Cover one long side of a mobile robot's cabinet. The panel also carries two emergency stops and comes off for service. 300 a year, indoors, white.

Datum: the cabinet's centre plane, the underside of its lower plate, and mid-length.
- Lower plate: edge at 273 mm, M4 threads from below at 259 mm.
- Top deck: edge at 216 mm. A rebate from 195.5 mm outward has its floor at height 418.1; M4 threads at 206 mm. The deck's top is at 421, and the panel may not stand above it.
- Both rows of threads lie at 0 and ±290 mm along the length. Welding can shift them by 0.7 mm.
- End covers stop at ±343 mm. The panel continues their outline: 278 mm out at the bottom, 268.5 at the top, with a 25 mm rounded top edge.
- Stop-button cups: 107 mm bodies with 126 mm rims bonded outside, at ±268 mm and height 326. People hit them by hand.

The panel is straight along its whole length, so one sheet with two bends makes it. It is 1.9 mm 5052 aluminium, laser cut, folded and powder coated. A moulded or formed panel would need a tool and gain nothing here.

The face leans in by 1.3° to follow the end covers. At the top it turns over a 25 mm radius and runs back into the deck's rebate, where it lies 1 mm below the deck. At the bottom a lip about 30 mm deep, under a tight bend, goes beneath the lower plate, so those screws are out of sight. Both bends also stiffen the long edges.

The length of 685 mm leaves 0.5 mm to each end cover. All six screw holes are 5.5 mm for M4, which takes up 0.75 mm of error in the frame.

Two 108 mm holes take the cups, and each rim has 9 mm of panel to bond to. How far the sheet gives under a hard blow is to be tried on the first panel.

CAD program (CadQuery, mm):

```python
"""Cabinet side. x = 0 is 216 mm out from the cabinet's centre plane, y = 0 is mid-length, and z = 0 is the floor, 299 mm below the lower plate's underside."""

import math
import cadquery as cq

CLEAR = {2: 2.4, 3: 3.4, 4: 4.5, 5: 5.5, 6: 6.6, 8: 9, 10: 11}  # clearance holes, ISO 273
PANEL = 1.9
DECK_Z = 720
WAIST_Z = 299
DECK_REBATE = 20
SIDE_TOP = DECK_Z - 1
TRIM = 5  # the end covers stop this far before their rounded corners run out
SEAM_GAP = 0.5
CABINET_CORNER = (216, 338)
CABINET = [(62, 297), (52.5, 718, 25), (0, DECK_Z)]
SIDE_SCREWS, SIDE_LIP, SIDE_SCREW_R = (-290, 0, 290), 30, 43
STOP_Y = 268
STOP_Z = 625
CUP_HOLE = 108
SIDES = (-1, 1)


def outline(points):
    """A closed sketch through the points; a third number rounds that corner."""
    corners = [p[:2] for p in points]
    sketch = cq.Sketch().polygon([*corners, corners[0]])
    for x, y, radius in (p for p in points if len(p) > 2):
        sketch = sketch.reset().vertices(cq.selectors.NearestToPointSelector((x, y, 0))).fillet(radius)
    return sketch.reset()


def lean(profile):
    """How far a cover's side leans out, in degrees."""
    return math.degrees(math.atan2(profile[1][0] - profile[0][0], profile[1][1] - profile[0][1]))


def out_at(profile, z, inset=0):
    """From the corner's centre to a cover's side, at the height z."""
    angle = math.radians(lean(profile))
    return profile[0][0] + (z - profile[0][1]) * math.tan(angle) - inset / math.cos(angle)


DECK_SIZE = (2 * CABINET_CORNER[0], 2 * (CABINET_CORNER[1] + TRIM - SEAM_GAP))


def side_face(profile, y, z):
    """A place on a side panel, looking out."""
    angle = math.radians(lean(profile))
    return cq.Plane(origin=(out_at(profile, z), y, z), xDir=(0, 1, 0), normal=(math.cos(angle), 0, -math.sin(angle)))


under = WAIST_Z - PANEL
inner_top = SIDE_TOP - PANEL
bend = 2 * PANEL + 0.1
section = outline([
    # outside
    (CABINET[0][0] - SIDE_LIP, under),
    (out_at(CABINET, under), under, bend),
    (out_at(CABINET, SIDE_TOP), SIDE_TOP, CABINET[1][2]),
    (-DECK_REBATE, SIDE_TOP),
    # inside
    (-DECK_REBATE, inner_top),
    (out_at(CABINET, inner_top, PANEL), inner_top, CABINET[1][2] - PANEL),
    (out_at(CABINET, WAIST_Z, PANEL), WAIST_Z, bend - PANEL),
    (CABINET[0][0] - SIDE_LIP, WAIST_Z),
])
part = cq.Workplane("XZ").placeSketch(section).extrude(DECK_SIZE[1] / 2, both=True)

# screw holes in the lower lip and the top flange
for x, z in ((SIDE_SCREW_R, WAIST_Z), (-DECK_REBATE / 2, SIDE_TOP)):
    part = part.cut(
        cq.Workplane("XY", origin=(0, 0, z))
        .pushPoints([(x, y) for y in SIDE_SCREWS])
        .circle(CLEAR[5] / 2)
        .extrude(-PANEL)
    )

# cup holes, square to the leaning side
part = part.cut(
    cq.Workplane(side_face(CABINET, 0, STOP_Z))
    .pushPoints([(side * STOP_Y, 0) for side in SIDES])
    .circle(CUP_HOLE / 2)
    .extrude(-PANEL)
)

result = part
```
